A robot's leg joints must not run past their range if the control fails. A cross member between the two thigh plates catches the moving lever.

1. It spans the 72 mm between the plates' inner faces and is held by one M5 screw through each plate, which reaches 10 mm into it.
2. The lever strikes the middle 40 mm of its length. The worst blow is a stalled knee actuator, about 7 kN.
3. The struck length carries a glued rubber sleeve. Bar and sleeve together stay within 18 mm diameter.
4. It also helps to keep the plates apart and parallel.
5. Dry indoor use; 200 a year.

With 7 kN spread over the middle 40 mm of a 72 mm span, the bending moment is 3,500 N × (36 - 10) mm = 91 N m. A 12 mm round bar then sees about 535 MPa. That rules out aluminium and mild steel, so I take 42CrMo4, in the quenched and tempered state. Twelve millimetres also leaves room for a 2 mm rubber wall inside the 18 mm limit.

Turning suits it: a plain bar faced to 72 mm, so that its square ends set the distance between the plates. Each end has an M5 thread 12 mm deep, 2 mm more than the screw reaches, and a 0.4 mm chamfer, over which the sleeve slides on. There is no shoulder for the sleeve, since glue holds it.

The part in build123d (millimetres):

```python
"""Stop bar."""

from build123d import *

PITCH = {2: 0.4, 2.5: 0.45, 3: 0.5, 4: 0.7, 5: 0.8, 6: 1, 8: 1.25, 10: 1.5, 12: 1.75}
LEAD_IN = 0.4
FORK_HALF = 36
STOP_BAR_D = 12
Z = Vector(0, 0, 1)
SIDES = (1, -1)
STANDING = (Align.CENTER, Align.CENTER, Align.MIN)
CUT = Mode.SUBTRACT


def facing(at, way):
    return Plane(origin=at, z_dir=way).location


def turned(profile, mode=Mode.ADD):
    """Revolves a profile of (diameter, z) or (diameter, z, chamfer) about z."""
    spots, points = [Vector(p[0] / 2, p[1]) for p in profile], []
    for k, (point, spot) in enumerate(zip(profile, spots)):
        neighbours = (spots[k - 1], spots[(k + 1) % len(spots)])
        points += [spot + (other - spot).normalized() * point[2] for other in neighbours] if len(point) == 3 else [spot]
    with BuildSketch(Plane.XZ) as sketch:
        with BuildLine():
            Polyline(*points, close=True)
        make_face()
    revolve(sketch.sketch, axis=Axis.Z, mode=mode)


def bosses(spots, way, d, length, mode=Mode.ADD):
    with Locations(*[facing(spot, way) for spot in spots]):
        Cylinder(d / 2, length, align=STANDING, mode=mode)


def holes(spots, way, d, depth):
    bosses(spots, way, d, depth, CUT)


def tapped(spots, way, size, depth):
    """Blind threads, their core hole three pitches deeper."""
    holes(spots, way, size, depth)
    holes(spots, way, size - PITCH[size], depth + 3 * PITCH[size])


with BuildPart() as part:
    turned([(0, -FORK_HALF), (STOP_BAR_D, -FORK_HALF, LEAD_IN), (STOP_BAR_D, FORK_HALF, LEAD_IN), (0, FORK_HALF)])
    for side in SIDES:
        tapped([(0, 0, side * FORK_HALF)], -side * Z, 5, 12)

result = part.part
```
